- Holds a small gearmotor down on a circuit board and keeps its shaft square to the car.
- The motor is 12 mm wide and 10 mm high, flat on top and bottom, and lies on the board. Positions below run back from the gearbox's front face.
- The gearbox is open at the sides between brass plates, with a free gap from 6.0 to 8.2 mm; the motor can starts at 9 mm and ends at 22.8 mm.
- Board, 1.6 mm thick: 2.6 mm holes at 11 mm back, 9.9 mm either side of the shaft line; 2.0 mm holes at 14.8 mm back, 8.8 mm either side.
- Space: 2 to 18 mm back, and 13.8 mm above the board.
- Loads: the wheel pushes up with 12.5 N, 5.3 mm in front of the face; stall torque 0.1 N m; about 30 N along the shaft when a wheel is pulled off.
- Assembled by hand with a screwdriver from below; 100,000 a year.

The wheel's push tries to lever the motor off the board, so the saddle is a channel over it with an ear on each side, moulded in ABS. A 2.2 mm thread-forming screw comes up through the board into a 1.7 mm pilot in each ear. The ears are 6.6 mm high to give the thread length, and nobody has to hold a nut.

The channel is 9.85 mm deep for a 10 mm motor. The ears therefore start 0.15 mm off the board, and tightening the screws clamps the motor.

Screw holes have too much play to aim a shaft. Two 1.9 mm pegs in the 2.0 mm holes do that, and being at one end only, they let the saddle go on one way round. Four small crush ribs centre the can.

For the pull along the shaft, a 2 mm rib on each side enters the 2.2 mm gap between the plates. About 0.5 mm of overlap over some 9 mm² in all gives 30 / 9 = 3.3 MPa.

The model, in CadQuery:

```python
"""Motor saddle. Its ears are at z = 0, and the motor lies along x, its shaft towards +x; x = 0 is 11 mm back from the gearbox's front face"""

import math
import cadquery as cq

SIDES = (1, -1)
MOTOR_X = 30
MOTOR_W, MOTOR_H = 12, 10
PLATE_T = 0.8
PLATE_Z = (0, -5.2, -8.2)  # front faces of the front, middle and rear plates
SADDLE_X, SADDLE_L, SADDLE_WALL, SADDLE_PLAY = 19, 12, 1.4, 0.1
SADDLE_FILLET = 0.4
SADDLE_END_DRAFT = 3.5  # where the mould halves shut on each other
EAR_Y, EAR_D, EAR_H = 9.9, 5, 6.6
EAR_SCREW_D = 2.2
EAR_PILOT_D = 1.7
PEG_AT = (-3.8, 8.8)
PEG_D = 1.9
PEG_L = 1.6
PEG_FOOT = (3.6, 1.6)
GRIP_RIB_X, GRIP_RIB_R, GRIP_DEPTH = (-4.2, 1.2), 0.5, 0.04  # four crush ribs centre the can in the channel
SADDLE_KEY = (2, 0.6)  # thickness and reach of the ribs between the gearbox plates
SADDLE_NIP = 0.15  # the ears stand off the board by this much until the screws draw them down


def room_outline(grow):
    """The channel's outline with its two key ribs, every side moved outwards by grow."""
    half, key_x = MOTOR_W / 2 + SADDLE_PLAY, MOTOR_X + (PLATE_Z[1] - PLATE_T + PLATE_Z[2]) / 2 - SADDLE_X
    end = SADDLE_L / 2 + 1 + grow
    wall = half + grow
    tip = wall - SADDLE_KEY[1]
    key_0, key_1 = key_x - SADDLE_KEY[0] / 2 + grow, key_x + SADDLE_KEY[0] / 2 - grow
    return [
        (-end, -wall), (key_0, -wall), (key_0, -tip), (key_1, -tip), (key_1, -wall), (end, -wall),
        (end, wall), (key_1, wall), (key_1, tip), (key_0, tip), (key_0, wall), (-end, wall),
    ]


def saddle_room():
    """The channel that the gearmotor lies in, less the two ribs that key between its plates and the four that grip its can."""
    height = MOTOR_H - SADDLE_NIP
    room = (
        cq.Workplane("XY")
        .polyline(room_outline(height * math.tan(math.radians(0.6)))).close()
        .workplane(offset=height)
        .polyline(room_outline(0)).close()
        .loft(ruled=True)
    )
    room = (
        room.edges("|X")
        .filter(lambda e: e.Center().z > height - 0.01 and e.Length() > SADDLE_L / 2)
        .fillet(SADDLE_FILLET)
    )
    grip_ribs = (
        cq.Workplane("XY")
        .pushPoints([(x, side * (MOTOR_W / 2 - GRIP_DEPTH + GRIP_RIB_R)) for x in GRIP_RIB_X for side in SIDES])
        .circle(GRIP_RIB_R)
        .extrude(MOTOR_H)
    )
    return room.cut(grip_ribs)


def saddle_body():
    height = MOTOR_H + SADDLE_WALL
    top = SADDLE_L / 2 - height * math.tan(math.radians(SADDLE_END_DRAFT))
    ends = (
        cq.Workplane("XZ")
        .polyline([(-SADDLE_L / 2, 0), (SADDLE_L / 2, 0), (top, height), (-top, height)]).close()
        .extrude(MOTOR_W, both=True)
    )
    ears = cq.Workplane("XY").slot2D(2 * EAR_Y + EAR_D, EAR_D, 90).extrude(EAR_H, taper=1)
    body = (
        cq.Workplane("XY")
        .rect(SADDLE_L, MOTOR_W + 2 * (SADDLE_PLAY + SADDLE_WALL + 0.1))
        .extrude(height, taper=0.6)
        .intersect(ends)
        .edges("|X and >Z").fillet(1)
        .union(ears)
        .edges("|X").filter(lambda e: abs(e.Center().z - EAR_H) < 0.01).fillet(SADDLE_FILLET)
    )
    # Feet that carry the pegs, at the inner end only, so that the saddle goes on one way
    foot = (
        cq.Sketch()
        .rect(PEG_FOOT[0] - PEG_AT[0], 2 * PEG_AT[1] + PEG_FOOT[0])
        .vertices()
        .fillet(PEG_FOOT[0] / 2 - 0.2)
    )
    feet = cq.Workplane("XY", origin=(PEG_AT[0] / 2, 0, 0)).placeSketch(foot).extrude(PEG_FOOT[1], taper=1)
    return body.union(feet)


def saddle_pegs():
    return (
        cq.Workplane("XY")
        .pushPoints([(PEG_AT[0], side * PEG_AT[1]) for side in SIDES])
        .circle(PEG_D / 2)
        .extrude(-PEG_L)
        .faces("<Z").edges().chamfer(0.3)
    )


def saddle_lead_ins():
    """They start the screws."""
    cone = cq.Solid.makeCone(EAR_SCREW_D / 2 + 0.1, EAR_PILOT_D / 2, 0.6)
    return (
        cq.Workplane("XY")
        .pushPoints([(0, EAR_Y), (0, -EAR_Y)])
        .eachpoint(lambda loc: cone.moved(loc), combine=True)
    )


def saddle_holes():
    """A pilot hole through each ear."""
    return (
        cq.Workplane("XY")
        .pushPoints([(0, EAR_Y), (0, -EAR_Y)])
        .circle(EAR_PILOT_D / 2)
        .extrude(EAR_H)
    )


result = (
    saddle_body()
    .cut(saddle_room())
    .cut(saddle_holes())
    .cut(saddle_lead_ins())
    .union(saddle_pegs())
)
```
